This frame carries the controls of a laboratory bath above its hot head plate; measure from the middle of its front bottom edge, y rearward. Four M4 studs hold its floor at x ±64, y 19 and 137, a motor and terminals rise through it within x -60 to 50, y 30 to 110, and a cable bushing needs 20 mm at 58, 163; an M4 clinch stud at 72, 114 takes the mains earth, and the earth stud of the riser beneath comes up through the floor at -8, 124; the rear face, at y 189, takes a 25 × 32 inlet and a 22 × 28.5 switch at x 58, 46 and 86 up, a mains board on standoffs at x -20 ±58, 60 ±44 up, and M3 cover screws at x ±79.5, 28 and 92 up. The front leans back 4° and takes a bezel's screws at x ±78, 19 and 109 along the slope, and a thermostat's 8 mm dial at -57, 48.5 with M4 screws 14 above and below and a 4.5 mm reset button 8.5 to its right; the control board in the bezel takes its two cables through the front within x 23 to 73, 65 to 103 along the slope; a cover 174.2 wide inside slides over, 117.9 high, and 2,000 a year are needed.

Front, floor and rear all carry parts, while the sides are closed by the cover. So a single U does the job: two folds in 1.2 mm galvanised steel, with the front fold 4° past square for the lean. It is laser-cut, because its 27 openings come in twelve sizes, and a laser needs no tool for any of them.

The frame is 173.8 mm wide and 117.4 mm high, which leaves 0.2 mm to the cover on each side and 0.5 mm above. The rear corners are cut back 1.5 mm to clear the cover's bends.

A 118 × 84 mm window lets the motor and terminals through and still leaves floor at all four studs. The inlet and switch snap into plain rectangles. Clinch nuts take the cover's screws, since M3 would find little more than two threads in this sheet. The dial and reset holes have about 0.5 mm to spare, so the sheet can't bind them. A 50 × 38 mm opening in the front lets the control board's cables through.

CAD program (FreeCAD, mm):

```python
"""Chassis. Its underside is z = 0, and its front bottom edge lies at y = -22.
Heights on the rear face are given from the bench, which is FLOOR_Z below the underside."""

import math
import FreeCAD as App
import Part
from FreeCAD import Vector

THIN = 0.91
T = 1.21
HEAVY = 1.52
PLATE_T = 2.66
PLAY = 0.2
CLINCH = {3: (4.2, 6.3, 1.5), 4: (5.4, 7.9, 2), 6: (8.7, 11, 4)}  # self-clinching nuts: hole, body, height
GASKET_GAP = 1.5
DECK_Z = 420
PLATE_Z = DECK_Z + GASKET_GAP
PLATE_TOP = PLATE_Z + PLATE_T
SPACER_H = 20
RISER_STUDS = [(x, y) for x in (-64, 64) for y in (-3, 115)]
FLOOR_Z = PLATE_TOP + SPACER_H + HEAVY
WINDOW_AT = (-5, 47)
WINDOW = (118, 84)
CABLE_AT = (58, 141)
BUSHING_D = 20
HEAD_W, HEAD_Y0, HEAD_Y1, HEAD_TOP, LEAN = 176, -22, 168, 564.5, 4
CHASSIS_W = HEAD_W - 2 * (THIN + PLAY)
BACK_Y = HEAD_Y1 - THIN
RELIEF = 1.5
COVER_SCREWS = [(x, z) for x in (-79.5, 79.5) for z in (474, 538)]
INLET_AT, INLET_CUT, BREAKER_AT, BREAKER_CUT = (58, 492), (32, 25), (58, 532), (22, 28.5)  # in the head's back, above all that is wet
POWER_W = 124
POWER_H = 96
POWER_AT = (-20, 506)
POWER_HOLES = [(x * (POWER_W / 2 - 4), y * (POWER_H / 2 - 4)) for x in (-1, 1) for y in (-1, 1)]
PANEL = App.Placement(Vector(0, HEAD_Y0, 0), App.Rotation(Vector(1, 0, 0), 90 - LEAN))
BACK = App.Placement(Vector(0, BACK_Y, -FLOOR_Z), App.Rotation(Vector(1, 0, 0), 90))
DIAL_AT = (-57, 48.5)
DIAL_D = 8
RESET_AT = (-48.5, 48.5)
RESET_D = 4.5
STAT_SCREWS = [(DIAL_AT[0], DIAL_AT[1] + v) for v in (-14, 14)]
BEZEL_BOSSES = [(u, v) for u in (-78, 78) for v in (19, 109)]
HEAD_EARTH_AT = (72, 92)
RISER_EARTH_AT = (-8, 102)


def about(centre, points):
    return [(centre[0] + x, centre[1] + y) for x, y in points]


def holes(places, d, depth):
    """Cutters that reach depth to each side of the XY plane."""
    return [Part.makeCylinder(d / 2, 2 * depth, Vector(x, y, -depth)) for x, y in places]


def opening(centre, size, depth):
    """A rectangular cutter that reaches depth to each side of the XY plane."""
    (x, y), (w, h) = centre, size
    return Part.makeBox(w, h, 2 * depth, Vector(x - w / 2, y - h / 2, -depth))


def floor_cuts(cable_d):
    """Cutters for the floor's window, stud holes and cable hole."""
    return [opening(WINDOW_AT, WINDOW, 4)] + holes(RISER_STUDS, 4.5, 4) + holes([CABLE_AT], cable_d, 4)


high, lean = HEAD_TOP - THIN - 0.5 - FLOOR_Z, math.radians(LEAN)

# the sheet's section, with sharp bends; the front's top edge is square to its lean
front_y = HEAD_Y0 + high * math.tan(lean) + T / 2 / math.cos(lean)
dy, dz = T / 2 * math.cos(lean), T / 2 * math.sin(lean)
section = [
    (front_y - dy, high + dz),
    (HEAD_Y0, 0),
    (BACK_Y, 0),
    (BACK_Y, high),
    (BACK_Y - T, high),
    (BACK_Y - T, T),
    (HEAD_Y0 + T * math.tan(lean) + T / math.cos(lean), T),
    (front_y + dy, high - dz),
]
points = [Vector(-CHASSIS_W / 2, y, z) for y, z in section]
chassis = Part.Face(Part.makePolygon(points + points[:1])).extrude(Vector(CHASSIS_W, 0, 0))

# bends: outside, then inside
for z, radius in ((0, 2 * T), (T, T)):
    bends = [e for e in chassis.Edges if abs(e.CenterOfMass.x) < 0.01 and abs(e.CenterOfMass.z - z) < 0.01]
    chassis = chassis.makeFillet(radius, bends)

for x in (-CHASSIS_W / 2, CHASSIS_W / 2):
    chassis = chassis.cut(Part.makeBox(2 * RELIEF, 16, high, Vector(x - RELIEF, BACK_Y - 8, 0)))  # clears the cover's bends

floor = floor_cuts(BUSHING_D)
floor += holes([HEAD_EARTH_AT], 4, 2 * T)
floor += holes([RISER_EARTH_AT], 4.5, 2 * T)
chassis = chassis.cut(Part.makeCompound(floor))

panel = [opening((48, 84), (50, 38), 2 * T)]
for places, d in ((BEZEL_BOSSES, 3.4), (STAT_SCREWS, 4.3), ([DIAL_AT], DIAL_D + 0.6), ([RESET_AT], RESET_D + 0.5)):
    panel += holes(places, d, 2 * T)
chassis = chassis.cut(Part.makeCompound(panel).transformed(PANEL.toMatrix()))

back = [opening(INLET_AT, INLET_CUT[::-1], 2 * T), opening(BREAKER_AT, BREAKER_CUT, 2 * T)]
back += holes(about(POWER_AT, POWER_HOLES), 4.2, 2 * T)
back += holes(COVER_SCREWS, CLINCH[3][0], 2 * T)
chassis = chassis.cut(Part.makeCompound(back).transformed(BACK.toMatrix()))

result = chassis.removeSplitter()
Part.show(result)
```
